Insulation for the roof of an incubator's water tank, which reaches 50 °C. Two identical layers lie on each roof: 6,000 pieces a year. They are lowered on after the pipework is welded.

The roof is 593.8 mm wide and runs from y = 2.7 to 527.1 mm behind the cabinet's front face; x is from the centre line, right positive. Through or on it stand:
- motor well, 185 x 140 mm, corner radius 15 mm, at (122, 250)
- sensor well, 50 mm round, at (-110, 290)
- float switch at (-30, 350), on a 22 mm boss; its 22 mm hexagon starts 20 mm above the roof and must take a socket
- M4 earth stud at (250, 440), its wire leaving rearward
- two 12 mm pipes rising at (±260, 71), then bending forward past the front edge, their undersides 35 mm above the roof
- two heater and switch leads at x = 180 and 200, emerging at y = 8, 3 mm above the roof.

The wells and pipes are welded on first, so the batt has to drop over them from above. That decides its shape. Each front corner is cut away, 55 mm wide and back to y = 100, because the pipes bend forward and would trap a plain hole.

I die-cut it from 12 mm foam sheet, 593.8 x 519.1 mm overall. One die gives the outline and all openings, and serves both layers. Together they are 24 mm thick, 11 mm below the pipes. Over about 0.26 m² they pass 0.04 x 0.26 / 0.024 = 0.43 W/K, about 7 W at 37 °C in a 20 °C room.

The openings for the wells are only 4 mm larger all round, to keep heat in. The float switch gets 40 mm, since its hexagon starts 4 mm below the top of the insulation and a socket must reach it. The earth stud has a 30 x 90 mm slot for nut and wire. A 44 mm wide notch in the front edge frees the two leads.

The part in CadQuery (millimetres):

```python
"""Top batt."""

import cadquery as cq

T = 1.2
CHAMBER_W = 541
CHAMBER_D = 498
PANEL_T = 1.5
REED = (180, 326)
FOIL_TAIL = 200
WATER = 24
TANK_Y = T + PANEL_T
BACK_Y = TANK_Y + CHAMBER_D
JACKET_W = CHAMBER_W + 2 * WATER + 4 * T
JACKET_Y = BACK_Y + WATER + 2 * T
WELL, WELL_W, WELL_D, WELL_R = (122, 250), 185, 140, 15
SENSOR, SENSOR_WELL_D = (-110, 290), 50
FLOAT, TANK_EARTH = (-30, 350), (250, 440)
TOP_BATT = 12


def oblong(spots, w, h, r):
    """A round-cornered block through the batt at each spot."""
    return (
        cq.Workplane("XY")
        .pushPoints(spots)
        .rect(w, h)
        .extrude(TOP_BATT)
        .edges("|Z")
        .fillet(r)
    )


result = (
    cq.Workplane("XY")
    .moveTo(0, (8 + JACKET_Y) / 2)
    .rect(JACKET_W, JACKET_Y - 8)
    .extrude(TOP_BATT)
    .cut(oblong([WELL], WELL_W + 8, WELL_D + 8, WELL_R))
    .pushPoints([SENSOR])
    .circle((SENSOR_WELL_D + 8) / 2)
    .cutThruAll()
    .pushPoints([FLOAT])
    .circle(40 / 2)
    .cutThruAll()
    .cut(oblong([TANK_EARTH], 30, 90, 10))
    .cut(oblong([((REED[0] + FOIL_TAIL) / 2, 0)], 44, 80, 10))
    .cut(oblong([(-JACKET_W / 2, 0), (JACKET_W / 2, 0)], 110, 200, 10))
)
```
